The sheet-metal nose of a battery shunter hangs in front of its frame and would flap at its foot. One member across the foot has to hold it. Heights are from the paving.

- The nose's two side sheets have their inner faces 2,195 mm apart.
- The front sheet is upright here, and its lower edge is at 90 mm.
- Two upright ribs, 6 mm thick and 58 deep, end on this member, 400 mm to each side of the middle.
- A laser scanner looks out through the front sheet; keep everything below 190 mm.
- The scanner's housing stands 59 mm behind the front sheet.
- Load: a trolley or a boot pushing with 1 kN at mid-span.
- Splash water from a wet yard.
- 12 a year.

A push of 1 kN in the middle of 2,195 mm gives 0.55 kN m if the ends are taken as free to turn. A square tube of 40 x 40 x 4 mm, with its corners rounded, then sees about 95 MPa and gives about 9 mm. That is enough for S235, and the ribs, which are welded to it and to the front sheet, will stiffen it further.

The tube also fits the gap. It fills 40 of the 59 mm in front of the scanner, and lies from 100 to 140 mm high, under the scanner's view. Its flat top gives the ribs a seat, and its flat front lies against the sheet. A bent sheet edge would save the piece, but would leave the ribs nothing firm to stand on.

It is sawn square to 2,195 mm. The side sheets close both ends when they are welded on, so no plugs are needed. That weld has to run right round each end, as a stitched one would let splash water into the tube. It is laid before the front sheet goes on, and ground flush where that sheet will lie. A fillet would be ground away there, so the front edge of each end first gets a 3 mm bevel, which the weld fills.

CAD program (build123d, mm):

```python
"""Nose tie, drawn along z from one end, with its axis at x = y = 0.

In place it lies across the nose with x up, and its axis is 120 above the paving.
"""

import math
from build123d import *

def sin(degrees):
    return math.sin(math.radians(degrees))


def cos(degrees):
    return math.cos(math.radians(degrees))


SKIN = 2.5  # sheet of the whole body
HALF = 1100  # half the width
INSIDE = HALF - SKIN
TUBE = 40
TUBE_WALL = 4
RIVET_HOLE, RIVET_HEAD = 11, 14  # countersunk rivet nuts M8
length = 2 * INSIDE
w = TUBE
h = TUBE
wall = TUBE_WALL
start = 0
end = 0
holes = ()

with BuildPart() as piece:
    with BuildSketch(Plane.XY.offset(-w)):
        RectangleRounded(w, h, 1.5 * wall)
        RectangleRounded(w - 2 * wall, h - 2 * wall, 0.5 * wall, mode=Mode.SUBTRACT)
    extrude(amount=length + 2 * w)
    split(bisect_by=Plane((0, 0, 0), z_dir=(-sin(start), 0, cos(start))), keep=Keep.TOP)
    split(bisect_by=Plane((0, 0, length), z_dir=(-sin(end), 0, cos(end))), keep=Keep.BOTTOM)
    for d, (nx, ny), z, across in holes:
        with Locations(Plane((nx * w / 2 + abs(ny) * across, ny * h / 2 + abs(nx) * across, z), z_dir=(nx, ny, 0))):
            CounterSinkHole(d / 2, RIVET_HEAD / 2, wall + 1, 90) if d == RIVET_HOLE else Hole(d / 2, wall + 1)

result = piece.part
```
